- Job: clamp the fixed axle of a hub motor into its block, stop it turning and keep it from creeping outward.
- Datum: axle centre at the block's middle; x outboard, z up, mm.
- Axle: 12 diameter, with a flat 5 above centre from x -12.1 to 12.1. Inboard of the flat it is round again and ends at x -15.
- Block: 24 long, 46 wide, top 4.7 above centre. Tapped M5 at (±7, ±12); 4 mm dowel holes at (0, ±12).
- Torque on the axle: 3 N m. Outward creep: 0.1 at most, because an encoder gap depends on it.
- Screws are tightened from above, and the cap comes off for repairs.
- Indoors, dry. 6,000 a year.

The flat is 3.3 mm wide on each side of its middle, so 3 N m lifts the cap with 3 / 0.0033 = 0.9 kN. Four M5 screws share that. With the screw rows 24 mm apart, the bending moment is 5.4 N m. At a thickness of 10 mm, that alone gives a stress near 14 MPa.

The screws' own pull bends the cap far more, because it rests on the flat only, 0.3 mm clear of the block. Tightened to 3 N m, each screw pulls with about 3 / (0.2 x 0.005) = 3 kN. The four make at most 12 kN x 24 mm / 4 = 72 N m, or 184 MPa in the 23.5 x 10 section over the flat. 6061-T6 yields at about 240 MPa, so the cap holds, but the screws must not be tightened beyond 3 N m: the 6 N m usual for M5 in class 8.8 could bend it for good.

It is sawn from 36 x 10 flat bar of 6061-T6, which already has the right section. Only the holes and one rebate are machined.

The rebate, 1.5 mm deep, makes room for the axle's round end, which stands 1 mm above the flat. Its flank lies at x -12, so the axle's shoulder meets it after 0.1 mm of outward travel. That holds only if the flank is true to the dowels, so both are cut in one set-up. The dowel holes are 3.98 mm, a press fit, and the pins stay in the cap when it is lifted off.

The part in build123d (millimetres):

```python
"""Axle cap. z = 0 is its underside, 5 above the axle's centre."""

from build123d import *

CLEAR = {2: 2.4, 3: 3.4, 4: 4.5, 5: 5.5}  # ISO 273 medium
DOWEL_D = 4
GRIP = 0.02
SADDLE_L = 24
CAP_W = 36
CAP_T = 10
SADDLE_YS = (-12, 12)
SADDLE_SCREWS, SADDLE_DOWELS = [(x, y) for x in (-7, 7) for y in SADDLE_YS], [(0, y) for y in SADDLE_YS]  # x and y of the screw and dowel holes, as in the block
CAP_X, CAP_REBATE = (-15, 11.5), 1.5

with BuildPart() as cap:
    with Locations((CAP_X[0], 0)):
        Box(CAP_X[1] - CAP_X[0], CAP_W, CAP_T, align=(Align.MIN, Align.CENTER, Align.MIN))
    with Locations((-SADDLE_L / 2, 0)):  # the axle's end stands up into this rebate
        Box(SADDLE_L, CAP_W, CAP_REBATE, align=(Align.MAX, Align.CENTER, Align.MIN), mode=Mode.SUBTRACT)
    for places, d in ((SADDLE_SCREWS, CLEAR[5]), (SADDLE_DOWELS, DOWEL_D - GRIP)):
        with Locations(*places):
            Hole(d / 2)

result = cap.part
```
